A spring along the back of a folding knife holds the blade open or shut, and is its open stop. Datum: blade pivot; handle toward -x, back toward -y, mm.

- Pins, 2.5 mm: (-50, -3.4) and (-86, 8.2).
- Channel: 2.8 wide, narrowing toward 2.7 at the pivot as wear is taken up.
- Handle's back: y = -11.5 back to x = -24, then R150 toward +y to the butt, x = -95. Flush with it, blade open or shut.
- Blade's cam: faces at y = -6.5 open and shut, 8 mm radius between. Press on it with 50 to 70 N.
- Blade's shoulder: (6.35, -6.5) to (6.5, -11.5), inner corner R1.4; thrust 610 N.
- Closed blade lands at x = -21. Its edge passes (-50, 3.3) and (-84.5, 14.1); stay 3 mm clear.
- The back is visible and carries the knife's ornament.
- Wet hands, food. 600 a year, no dies.

Stainless 420, tempered to 46 HRC, gives a spring that resists rust. It is laser-cut, milled while soft, hardened, then ground on its sides.

The arm is 5.8 mm deep at its root and 5 mm toward the tip. It is cut curved inward, so that the cam bends it 0.75 mm at the pivot even at rest. The span between the pins tapers from 4.5 to 2.8 mm and bends too, which spreads the strain. The force is still to be tested.

Steel deepens to about 8.8 and 8.3 mm round the pins, which stays clear of the edge. The front hole is 2.6 mm. The rear one is 2.9 mm, because the span lengthens as it bends.

From x = -46.5 forward, 0.05 mm comes off each side: the 2.70 mm arm starts with 0.1 mm of clearance, and wear that is taken up comes off this. The tip's R1.6 clears the shoulder's R1.4 corner.

Scallops and vees about 1.2 mm in from the edges make the ornament; the vee roots are rounded to 0.5 mm to limit stress.

The model, in CadQuery:

```python
"""Back spring."""

import math
import cadquery as cq

spring_t = 2.8
back_y = -11.5
bend_x, back_r = -24, 150
butt_x = -95
butt_round = 1
centre_pin_x, rear_pin_x, pin_inset = -50, -86, 5.7
pin_d = 2.5
cam_flat = 6.5
shoulder_x = 6.5
shoulder_lean = 0.15
preload = 0.75  # at the pivot, with the blade open or closed; the play at pins and pivot takes about 0.1 of it
arm_root_x, arm_root_depth, arm_tip_r = -44, 5.8, 1.6
arm_relief, relief_x = 0.05, -46.5  # off each side, so that the arm moves freely between the liners
boss_depth, boss_top, boss_foot = 8.8, 1.5, 6  # round the centre pin: depth and half widths
rear_boss_depth, tail_y = 8.5, 13.5  # low, to keep clear of the closed edge
span_front_depth, span_rear_depth = 4.5, 2.8
blend_r, foot_r = 3, 8  # on the bosses, and at their feet
spring_hole_ds = 2.6, 2.9  # centre and rear: the span between them lengthens as it bends
file_count, file_pitch = 3, 15.5
scallop_x, scallop_r, scallop_depth = {1: -36, -1: -38}, 5, 1.2
vee_x, vee_depth, vee_r = {1: -29.5, -1: -28}, 1.5, 0.5


def turned(p, angle, about=(0, 0)):
    """The point p, turned about another."""
    about = cq.Vector(about)
    arm = cq.Vector(p) - about
    c, s = math.cos(math.radians(angle)), math.sin(math.radians(angle))
    return about + cq.Vector(arm.x * c - arm.y * s, arm.x * s + arm.y * c, 0)


def back(x, inside=0):
    """The point at x on the handle's back, or on a line that runs so far inside it."""
    run = max(bend_x - x, 0)
    return cq.Vector(x, back_y + back_r - math.sqrt((back_r - inside) ** 2 - run**2), 0)


def corners(body, *points):
    """The upright edges of the body that lie at these points."""
    return body.newObject([body.edges(cq.NearestToPointSelector(p.toTuple())).val() for p in points])


pins = [back(centre_pin_x, pin_inset), back(rear_pin_x, pin_inset)]
spring_holes = [at + cq.Vector(0, side * (d - pin_d) / 2, 0) for at, d, side in zip(pins, spring_hole_ds, (-1, 1))]
arm_root = back(arm_root_x, arm_root_depth / 2)
preload_angle = math.degrees(preload / -arm_root_x)


def relaxed(p):
    """Where a point of the spring's arm lies while nothing presses on it."""
    return turned(p, preload_angle, arm_root)


def spring_blank():
    tip, knee = relaxed((shoulder_x - shoulder_lean, -cam_flat)), relaxed((bend_x, -cam_flat))
    feet = [back(arm_root_x, arm_root_depth), back(centre_pin_x - boss_foot, span_front_depth),
            back(rear_pin_x + boss_foot, span_rear_depth)]
    tops = [back(centre_pin_x + boss_top, boss_depth), back(centre_pin_x - boss_top, boss_depth),
            back(rear_pin_x + boss_top, rear_boss_depth)]
    butt = back(butt_x)
    blank = (
        cq.Workplane("XY")
        .moveTo(butt.x, butt.y)
        .radiusArc(back(arm_root_x), -back_r)
        .radiusArc(relaxed(back(bend_x)), -back_r)
        .polyline([relaxed(back(shoulder_x)), tip, knee, feet[0], *tops[:2], feet[1]], includeCurrent=True)
        .radiusArc(feet[2], back_r)
        .polyline([tops[2], cq.Vector(butt_x, tail_y, 0)], includeCurrent=True)
        .close()
        .extrude(spring_t / 2, both=True)
    )
    blank = corners(blank, tip).fillet(arm_tip_r)
    blank = corners(blank, butt).fillet(butt_round)
    blank = corners(blank, *tops).fillet(blend_r)
    return corners(blank, knee, *feet).fillet(foot_r)


def file_places(first_x, side):
    """Planes along the upper (1) or lower (-1) edge of the spring's back: y points inward, z out of that face."""
    for n in range(file_count):
        x = first_x[side] + n * file_pitch
        along = relaxed(back(x + 1)) - relaxed(back(x - 1))
        yield cq.Plane(relaxed(back(x)) + cq.Vector(0, 0, side * spring_t / 2), along * side, cq.Vector(0, 0, side))


def vee_places(side):
    """The sections of the vees in the upper (1) or lower (-1) row: z runs along the root."""
    tilt = cq.Location((0, vee_depth, 0), (1, 0, 0), -45)
    return [cq.Plane(place.location * tilt) for place in file_places(vee_x, side)]


# In the knife the tang bends the arm outward: flush with the back when open or closed, 1.7 proud
# of it when half open. It is drawn relaxed, as it is cut, and so reaches into the tang
spring = spring_blank()
for at, d in zip(spring_holes, spring_hole_ds):
    spring = spring.cut(cq.Workplane("XY").moveTo(at.x, at.y).circle(d / 2).extrude(spring_t, both=True))

scallop = cq.Solid.makeCone(
    scallop_r, 0, scallop_r, cq.Vector(0, scallop_depth - scallop_r, 0), cq.Vector(0, 0, -1)
)
vee = (
    cq.Sketch()
    .polygon([(0, 0), (-vee_depth, -vee_depth), (vee_depth, -vee_depth), (0, 0)])
    .vertices(">Y")
    .fillet(vee_r)
)
for side in (1, -1):
    spring = spring.cut(
        cq.Workplane("XY")
        .box(-butt_x, -4 * back_y, 2 * arm_relief, centered=(False, True, True))
        .translate((relief_x, 0, side * spring_t / 2))
    )
    for place in file_places(scallop_x, side):
        spring = spring.cut(cq.Workplane(obj=scallop.moved(place.location)))
    for place in vee_places(side):
        spring = spring.cut(cq.Workplane(place).placeSketch(vee).extrude(2 * vee_depth, both=True))

result = spring
```
